A sampling robot dips this part into tubes up to 100 mm deep, draws and doses liquid through it, and senses the liquid's surface by its electrical capacitance. A compression fitting grips it on a diameter of 2 mm; counted from the fitting's underside, the fitting reaches 22 mm up, and above it, in a passage 3.2 mm wide that ends at 34.8 mm, a plastic tube of 1.5 mm bore has to be joined. The free end must come within 5 mm of a tube's floor while the fitting stays above the rim, and is pushed with up to 10 N through a 6 mm funnel into a 2 mm sealing sleeve; 40 a year, in diluted dairy samples.

Sensing by capacitance needs a conductor, and the samples call for stainless 316. Drawn capillary tube of 2 mm outside and 1 mm bore already has the size that fitting and sleeve want, so it is only cut to 129 mm and ground at its ends.

About 97 mm hangs below the fitting, which reaches within 3 mm of the floor of a 100 mm tube.

The tip tapers from 2 to 1.4 mm over 1.5 mm, to find the sleeve without cutting it. Its 0.2 mm edge carries 10 N at 13 MPa. The upper 8 mm are ground to 1.6 mm, and the plastic tube stretches over them and grips.

Slenderness is the weak point. With its tip free to slip, the probe buckles at π² x 193,000 x 0.74 / (4 x 97²) = 37 N: ample for seating, but not for a collision.

CAD program (CadQuery, mm):

```python
"""Probe. Its tip is at z = 0 and z points up; the underside of the fitting, from which the brief counts, is at z = 97.2."""

import cadquery as cq

PROBE_TIP = 115
RACK_Z = (247, 502)
PROBE_D, PROBE_BORE = 2, 1
PROBE_L = RACK_Z[0] - 3 - PROBE_TIP
PROBE_HEAD = (1.6, 8)  # the plastic tube, of 1.5 bore, is drawn out of its passage and pushed over it; then the probe goes in with its fitting
PROBE_TAPER = (1.4, 1.5)  # its tip, which leads it into the sealing sleeve


def make_probe():
    return (
        cq.Workplane("XZ")
        .polyline(
            [
                (PROBE_BORE / 2, 0),
                (PROBE_TAPER[0] / 2, 0),
                (PROBE_D / 2, PROBE_TAPER[1]),
                (PROBE_D / 2, PROBE_L - PROBE_HEAD[1]),
                (PROBE_HEAD[0] / 2, PROBE_L - PROBE_HEAD[1]),
                (PROBE_HEAD[0] / 2, PROBE_L),
                (PROBE_BORE / 2, PROBE_L),
            ]
        )
        .close()
        .revolve(360, (0, 0), (0, 1))
    )


result = make_probe()
```
